A camera box with an emergency stop button stands on the corner of a vehicle's handrail. This part joins the two and closes the box from below. The box is a steel tube, 80 mm across the vehicle and 100 mm along it, with 3 mm corners; its centre is the datum. The rail is a 25 mm square steel tube that passes underneath at 35 degrees to the box's short side. Cables come up through it in a conduit of 13 mm outside diameter, 17.1 mm toward the vehicle's middle and 28.5 mm forward of the datum. Someone may lean on the top of the box with 500 N, 100 mm up. Weather and washing reach it; 150 are built a year.

The box is much wider than the rail, so its floor has to carry the bending between them. I make it from 6 mm S235 plate, laser cut, and weld it to both.

Leaning on the box gives 500 x 0.1 = 50 N m. Taken across the 86 mm width, less the conduit's hole, the stress is 50,000 / ((86 - 13.3) x 6² / 6) = 115 MPa. That is about half the yield strength.

The plate is 86 x 106 mm, 3 mm larger than the box on every side, which makes a ledge for a fillet weld all round. Its 6 mm corners follow the box's 3 mm corners at the same distance. The hole for the conduit is 13.3 mm, so the conduit drops in and can be sealed. Tumbling takes off the sharp edges.

The model, in build123d:

```python
"""Pod plate."""

import math
from build123d import *

LUG = 6
TUBE_R = 3
RETURN_ANGLE = 35
RAIL_X = 590
RAIL_CORNER_Y = 608
RAIL_HOLE_AT = 88
CONDUIT_SEAT = 13.3
POD = (80, 100, 97)
POD_AT = (-535, -630)
POD_PLATE_RIM = 3
UP = (0, 0, 1)
AFT = (0, 1, 0)
LEFT = (1, 0, 0)


def sin(degrees):
    return math.sin(math.radians(degrees))


def cos(degrees):
    return math.cos(math.radians(degrees))


def rectangle(size, radius=0, plane=Plane.XY):
    with BuildSketch(plane) as sketch:
        RectangleRounded(*size[:2], radius) if radius else Rectangle(*size[:2])
    return sketch.sketch


def circles(d, places=((0, 0),), plane=Plane.XY):
    with BuildSketch(plane) as sketch:
        with Locations(*places):
            Circle(d / 2)
    return sketch.sketch


def frame(origin, z_dir=UP, x_dir=None):
    return Plane(origin, x_dir=x_dir or (AFT if abs(Vector(z_dir).X) > 0.9 else LEFT), z_dir=z_dir).location


def on_return(side, end, corner_x, corner_y, along, z):
    """A place on a slanted corner tube: x runs along it toward the vehicle's middle, y outward."""
    way = Vector(-side * cos(RETURN_ANGLE), end * sin(RETURN_ANGLE), 0)
    return frame(Vector(side * corner_x, end * corner_y, z) + way * along, (0, 0, -side * end), way)


def rail_hole(side, end, z):
    return on_return(side, end, RAIL_X, RAIL_CORNER_Y, RAIL_HOLE_AT, z).position


hole = rail_hole(-1, -1, 0) - Vector(POD_AT)
with BuildPart() as plate:
    extrude(rectangle([size + 2 * POD_PLATE_RIM for size in POD[:2]], TUBE_R + POD_PLATE_RIM), LUG)
    extrude(circles(CONDUIT_SEAT, [(hole.X, hole.Y)]), LUG, mode=Mode.SUBTRACT)

result = plate.part
```
